This arm joins the roll motor of a camera stabiliser to the pitch motor, which holds the camera at its side. Lengths are in mm from the point where the axes cross: x right, y forward, z up.
1. Roll motor: turning face at y -45, axis along y. Pitch motor: back at x 34, axis along x. Each has an 8 bore and four M2.5 threads on a 19 circle.
2. A fixed 6 mm post, 18 below the roll axis, ends at y -42. It must stop the arm at 38° to each side.
3. A like post for the pitch axis is screwed to the arm at x 34, y 18, with an M3 screw.
4. Two 1.5 leads and one of 1 pass from the roll bore to behind the pitch motor, without chafing.
5. Behind the pitch axis the camera sweeps a radius of 35, up to x 10. Nothing may reach past x 50.
6. It carries 140 g, centred near the roll axis, at 9 g in landings, and must not quiver.

Any twist between the two motors shows in the picture, so the arm is first milled roughly out of one block of 6061, and both seats are then finished in one clamping. The part is then anodised.

The seats are 4 mm thick. The one on the roll motor ends at y -41, 6 mm behind the camera's sweep. Two lugs on it reach 20 mm from the axis and meet the fixed post.

An 11 mm square strut joins the seats at 24°. It begins at x 12, just beside the camera, and ends near x 45. Its 8 mm bore takes the leads from in front of the roll motor to behind the pitch motor. Silicone sleeving, 8 outside, 7 inside and 34 long, lines it and stands 1 mm out of its end behind the pitch motor. A rubber bush lines the 8 mm hole in each seat, so that no lead bends over a bare edge.

The load is 0.14 × 88 = 12 N. No part of the strut lies more than about 50 mm from its centre, so bending stays under 12 × 50 / 185 = 3.2 MPa. The section is chosen for stiffness and for the bore.

An ear on the pitch seat carries the next post.

CAD program (CadQuery, mm):

```python
"""Roll arm. A seat on the roll motor, and a bored strut that runs forward to the back of the pitch motor."""

from math import acos, atan, cos, hypot, radians, sin, tan
import cadquery as cq

CLEAR = {2: 2.2, 2.5: 2.7, 3: 3.4}
STANDOFF_D = 6
SERVO_L = 16
SERVO_BORE = 8
SERVO_PCD = 19
SERVO_HOLE = 2.9
ROLL_FACE, PITCH_FACE = 45, 18  # the faces of the rotors, from where the axes meet
YOKE_T, YOKE_R, SEAT_FILLET, PROFILE_FILLET, MOUTH_FILLET = 4, 12.5, 3.2, 5.2, 1.6
STRUT, STRUT_BORE, STRUT_AT, STRUT_END, RIB_FOOT = 11, 8, 26.5, 10, 9.5  # the square strut, bored for the leads; it crosses the plane of the pitch motor's back so far off the axis
ROLL_SLOPE = 24
ROLL_STRUT_X = 12
STOP_AT = 18
STOP_EAR = 4.5
STOP_LUG = (20, 4)
ROLL_RANGE, POST_ANGLE = (-38, 38), 180

PITCH_BACK = PITCH_FACE + SERVO_L
ROLL_SEAT = cq.Plane(origin=(0, -ROLL_FACE, 0), xDir=(0, 0, 1), normal=(0, 1, 0))
PITCH_SEAT = cq.Plane(origin=(PITCH_BACK, 0, 0), xDir=(0, -1, 0), normal=(-1, 0, 0))
ROLL_PROFILE = cq.Plane(origin=(0, 0, 0), xDir=(1, 0, 0), normal=(0, 0, -1))


def servo_holes(plane, depth):
    return (
        cq.Workplane(plane)
        .circle(SERVO_BORE / 2)
        .polarArray(SERVO_PCD / 2, 45, 360, 4)
        .circle(SERVO_HOLE / 2)
        .extrude(depth)
    )


def flanks(reach, half):
    """The tangents from a motor's seat to a width of two halves, so far along x."""
    leaving = atan(half / reach) + acos(YOKE_R / hypot(reach, half))
    x, y = YOKE_R * cos(leaving), YOKE_R * sin(leaving)
    return [(x, -y), (reach, -half), (reach, half), (x, y), (x, -y)]


def stator_seat():
    """On the back of a motor, with an ear for the stop post."""
    return (
        cq.Sketch()
        .circle(YOKE_R)
        .polygon(flanks(STRUT_AT, STRUT / 2))
        .polygon(flanks(STOP_AT + STOP_EAR / 2, STOP_EAR * sin(radians(60))), angle=POST_ANGLE)
        .push([(-STOP_AT, 0)])
        .circle(STOP_EAR)
        .reset()
        .clean()
    )


def rotor_seat(neck):
    """On the face of a rotor, with the arm's neck, and a lug that meets the stop post at each end of the range."""
    lug = cq.Sketch().rect(*STOP_LUG).vertices().fillet(1.5).reset().wires().val()
    low, high = ROLL_RANGE
    places = [
        cq.Location((0, 0, 0), (0, 0, 1), POST_ANGLE - swing)
        * cq.Location((STOP_LUG[0] / 2, side * (STANDOFF_D + STOP_LUG[1]) / 2, 0))
        for swing, side in ((low, 1), (high, -1))
    ]
    sketch = cq.Sketch().circle(YOKE_R).polygon(flanks(neck, STRUT / 2), angle=90)
    for place in places:
        sketch = sketch.face(lug.moved(place))
    outline = sketch.clean().wires().val()
    for amount in (SEAT_FILLET, -SEAT_FILLET):  # rounds the inside corners
        outline = outline.offset2D(amount)[0]
    return cq.Sketch().face(outline)


def on_strut(u, across=0.0):
    """In the arm's profile, u along the axis of the motor that it carries and v away from it: the point at u on a line so far outside the strut's axis."""
    return u, STRUT_AT + (PITCH_BACK - u) * tan(radians(ROLL_SLOPE)) + across / cos(radians(ROLL_SLOPE))


def strut_end(across=0.0, beyond=0.0):
    run, c, s = STRUT_END + beyond, cos(radians(ROLL_SLOPE)), sin(radians(ROLL_SLOPE))
    return PITCH_BACK + run * c + across * s, STRUT_AT - run * s + across * c


def strut_mouth():
    """On the strut's end, looking into its bore."""
    mouth, inside = [ROLL_PROFILE.toWorldCoords(strut_end(beyond=run)) for run in (0, -1)]
    return cq.Plane(origin=mouth, normal=inside - mouth)


ROLL_BORE = (strut_mouth(), 37.5)

neck = STOP_LUG[0]
gusset = on_strut(neck + YOKE_T, STRUT / 2)
mouth = (ROLL_STRUT_X, ROLL_FACE - YOKE_T)
rib = (PITCH_BACK + YOKE_T, RIB_FOOT)
elbow = on_strut(PITCH_BACK, -STRUT / 2)
profile = [
    on_strut(ROLL_STRUT_X, -STRUT / 2),
    mouth,
    (RIB_FOOT, ROLL_FACE - YOKE_T),
    (RIB_FOOT, ROLL_FACE),
    (neck, ROLL_FACE),
    gusset,
    strut_end(STRUT / 2),
    strut_end(-STRUT / 2),
    rib,
    (PITCH_BACK + YOKE_T, SERVO_BORE),
    (PITCH_BACK, SERVO_BORE),
    elbow,
]

part = cq.Workplane(ROLL_PROFILE).workplane(offset=-STRUT / 2).polyline(profile).close().extrude(STRUT)
for corner, radius in ((gusset, PROFILE_FILLET), (rib, PROFILE_FILLET), (elbow, PROFILE_FILLET), (mouth, MOUTH_FILLET)):
    place = ROLL_PROFILE.toWorldCoords(corner).toTuple()
    part = part.edges("|Z").edges(cq.selectors.NearestToPointSelector(place)).fillet(radius)

part = (
    part.union(cq.Workplane(ROLL_SEAT).placeSketch(rotor_seat(neck)).extrude(YOKE_T))
    .union(cq.Workplane(PITCH_SEAT).placeSketch(stator_seat()).extrude(-YOKE_T))
    .cut(servo_holes(ROLL_SEAT, YOKE_T))
    .cut(servo_holes(PITCH_SEAT, -YOKE_T))
    .cut(cq.Workplane(PITCH_SEAT).center(-STOP_AT, 0).circle(CLEAR[3] / 2).extrude(-YOKE_T))
    .cut(cq.Workplane(ROLL_BORE[0]).circle(STRUT_BORE / 2).extrude(ROLL_BORE[1]))
)

result = part
```
